A drum-shaped radar has to point level and sideways from a leaning landing leg of a spraying drone. The leg offers two flat cross rungs in one plane, tilted 17 degrees from upright with the top away from the radar. Thread-forming screws of 2.9 mm come through them from behind and stand 7 mm out, 22 mm to either side, in two rows 62 mm apart up the slope. From the middle of the lower row, the radar's back face stands upright 11 mm further out, with its axis 4 mm higher. That back has three M3 threads on a 60 mm circle, one of them at the top, screw heads within a 33 mm circle round its centre, and a cable grommet, 14 mm across, 33 mm below the axis. The radar weighs about 0.45 kg and reaches out 132 mm; a hard landing at 3 g makes that 13 N. Outdoors, wet; 8,000 a year.

The part turns a leaning plane into an upright one, so it is a 3 mm plate on four posts of unequal length. I mould it in glass-filled nylon along the posts, and the plate's edges are drafted past the 17 degree lean so that it leaves the tool.

The load is light: 13 N at half the radar's length, 77 mm from the rungs, is about 1 N m, which the 62 mm between the screw rows turns into some 16 N. What matters is that the radar doesn't nod. A web, 2.6 mm thick at the rungs and 3.1 mm at the plate's upper end, therefore joins the lower and upper post on each side.

The posts have 2.4 mm pilot holes, 7.5 mm deep, for thread-forming screws from behind the rungs. The longer upper pair is cored from the front, to avoid thick plastic. A 33.6 mm opening clears the radar's screw heads, and the plate ends 24 mm below the axis, just above the grommet.

The model, in CadQuery:

```python
"""Radar bracket. Four posts stand on two rungs and carry an upright plate.

Drawn square to the rungs, so the plate leans here: the origin is the middle of the lower row on the rungs' face, y runs up the slope and z out along the posts.
"""

from math import cos, radians, sin, tan
import cadquery as cq

PILOT = 2.4
CORNER_R, STOUT_R = 1, 1.5  # inside corners where posts and webs meet the plate, and where webs meet posts
SKID_X = 240
LEG_LEAN = 17
CUSHION_D = 30
SKID_Z = CUSHION_D / 2
RUNG_AT = (96, 160, 222, 277)
RUNG_T = 6
RUNG_HOLE = 22
RADAR_X = -210
RADAR_Z = 174
RADAR_SCREWS = 60


def slope(angle):
    return tan(radians(angle))


def polar(r, angle, x=0, y=0):
    return x + r * cos(radians(angle)), y + r * sin(radians(angle))


def peg(start, end, d, draft=0):
    """A round boss or hole between two points, narrowing by the draft."""
    start = cq.Vector(start)
    way = cq.Vector(end) - start
    if draft:
        return cq.Solid.makeCone(d / 2, d / 2 - way.Length * slope(draft), way.Length, start, way)
    return cq.Solid.makeCylinder(d / 2, way.Length, start, way)


def posts(places, d, start, end, draft=0):
    """A pattern of upright bosses or holes."""
    post = peg((0, 0, start), (0, 0, end), d, draft)
    return cq.Workplane("XY").pushPoints(places).eachpoint(lambda at: post.moved(at))


ALONG_X = cq.Location(cq.Plane.named("YZ"))
LEG = cq.Location((SKID_X, 0, SKID_Z), (0, 1, 0), -LEG_LEAN)
RADAR = cq.Location((RADAR_X, 0, RADAR_Z), (0, 1, 0), -90)
RADAR_FEET = [polar(RADAR_SCREWS / 2, a) for a in (0, 120, 240)]
BRACKET = cq.Location((0, 0, 0), (0, 0, 1), 180) * LEG * cq.Location((RUNG_T, 0, RUNG_AT[1])) * ALONG_X
BRACKET_POSTS = [(x, y) for y in (0, RUNG_AT[2] - RUNG_AT[1]) for x in (-RUNG_HOLE, RUNG_HOLE)]
RADAR_FACE = cq.Plane(BRACKET.inverse * RADAR)

rise = BRACKET_POSTS[2][1]
webs = (
    cq.Workplane(cq.Plane((0, rise / 2, 40), (1, 0, 0), (0, 0, -1)))
    .pushPoints([(-RUNG_HOLE, 0), (RUNG_HOLE, 0)])
    .rect(3.4, rise)
    .extrude(40, taper=0.6)
    .union(posts(BRACKET_POSTS, 7, 0, 40, -1))
)
# the upright creases between webs and posts
webs = webs.edges(cq.selectors.BoxSelector((-100, 1, 1), (100, rise - 1, 39))).fillet(STOUT_R)
webs = webs.cut(cq.Workplane(RADAR_FACE).workplane(offset=-1).rect(200, 200).extrude(50))

corners = [(-24, -26), (-12, -36), (70, -29), (70, 29), (-12, 36), (-24, 26)]
outline = cq.Sketch().polygon(corners + corners[:1]).vertices().fillet(4)
part = (
    cq.Workplane(cq.Plane(RADAR_FACE.origin, RADAR_FACE.xDir, -RADAR_FACE.zDir))
    .placeSketch(outline)
    .extrude(3, taper=LEG_LEAN + 1)
    .union(webs)
)

# the creases around the posts and webs on the plate's underside
underside = part.faces(cq.selectors.DirectionSelector(-RADAR_FACE.zDir)).val()
part = part.newObject([e for wire in underside.innerWires() for e in wire.Edges()]).fillet(CORNER_R)

middle = RADAR_FACE.origin
part = part.cut(peg(middle + cq.Vector(0, 0, 8), middle - cq.Vector(0, 0, 10), 33.6, -1))  # room for the screw heads on the radar's back
part = part.cut(posts(BRACKET_POSTS, PILOT, 0, 7.5, 0.6))
part = part.cut(posts(BRACKET_POSTS[2:], 3.4, 10, 40, -1))
for x, y in RADAR_FEET:
    at = RADAR_FACE.toWorldCoords((x, y, -1.5))
    part = part.cut(peg(at - cq.Vector(0, 0, 2.6), at + cq.Vector(0, 0, 2.6), 4.2))

result = part
```
